- Two of these bars run fore and aft under the upper pan of a serving robot, 300 mm apart, and keep it from sliding.
- Datum: the pan's centre, fore and aft.
- Pan: floor 322 mm long with 8 mm bottom radius, walls leaning out by 10 degrees; lifted out by hand.
- It rests on rubber pads, 20 mm in diameter and 3 mm thick, 132 mm either side of the centre.
- Below: two 10 mm square stainless cross rails, 72 mm either side of the centre.
- A range sensor, 32 mm wide and 14 mm deep, hangs under the front end with its face 154 mm ahead of the centre. Two M3 screws from above, 22 mm apart across the bar, 7 mm behind that face.
- Up to 55 N on one pad.
- Wet food, daily washing; 300 bars a year.

Sliding is the real problem, since a loose pan must survive braking yet lift straight out. The bar's ends turn up by 50 degrees just outside the flat part of the pan's floor, under its rounded edge. They cradle it with a couple of millimetres of play and guide it back in when it's set down.

The bar is 20 mm wide, the width of its pads, and 3 mm thick. A pad overhangs the rail by 55 mm, so 55 N gives 3 N m on a section modulus of 30 mm³: 101 MPa, about half of what stainless 304 stands. It is the same steel as the rails, so it welds to them and washes with them.

At the front the strip widens to a 34 mm lug with two 3.4 mm holes, and the sensor hangs there. Pan and horn shield it from above. Outline, lug and holes are one laser cut, followed by two bends. The horns end just under the rim where fingers lift the pan, and square corners with raw laser edges would cut them there. So the laser rounds those corners by 5 mm, and all cut edges are broken by 0.3 mm before bending. The pan bears about 8 mm up the 18 mm horn, and the rounding takes only the last 5 mm, so the cradle holds it as firmly.

The part in build123d (millimetres):

```python
"""Pan bearer. A bar with upturned ends, and a lug at its front for the guard sensor."""

from build123d import *

RACK_X = -348
BEARER = (316, 20, 3)
HORN, HORN_ANGLE, GUARD_X, GUARD_LUG = 18, 50, -502, (13, 34)  # the bearers' ends turn up and cradle the upper pan
HORN_CORNER = 5  # radius of the horns' corners, where fingers lift the pan
GUARD_SENSOR = (32, 10, 14)
LIGHT_SCREWS = 22
CLEAR = {3: 3.4, 4: 4.5, 5: 5.5, 6: 6.6}  # ISO 273 clearance holes
UP = (Align.CENTER, Align.CENTER, Align.MIN)


def strip(line, t, r):
    """The section of a sheet t thick that is bent along this middle line, with inside radius r."""
    with BuildSketch(mode=Mode.PRIVATE) as section:
        with BuildLine():
            FilletPolyline(*line, radius=r + t / 2)
        trace(line_width=t)
    return section.sketch


(long, wide, t), horn = BEARER, Vector(HORN, 0).rotate(Axis.Z, HORN_ANGLE)
half = [(long / 2, t / 2), (long / 2 + horn.X, t / 2 + horn.Y)]
with BuildPart() as bearer:
    extrude(Plane.XZ * strip([(-x, z) for x, z in half[::-1]] + half, t, t + 1), wide / 2, both=True)
    with Locations((GUARD_X + GUARD_SENSOR[2] / 2 - RACK_X, 0)):
        Box(*GUARD_LUG, t, align=UP)
        with GridLocations(0, LIGHT_SCREWS, 1, 2):
            Hole(CLEAR[3] / 2)
    # In the flat blank these are corners of the laser cut; all its edges are broken by 0.3 before bending
    fillet(bearer.edges().group_by(Axis.Z)[-2], HORN_CORNER)

result = bearer.part
```
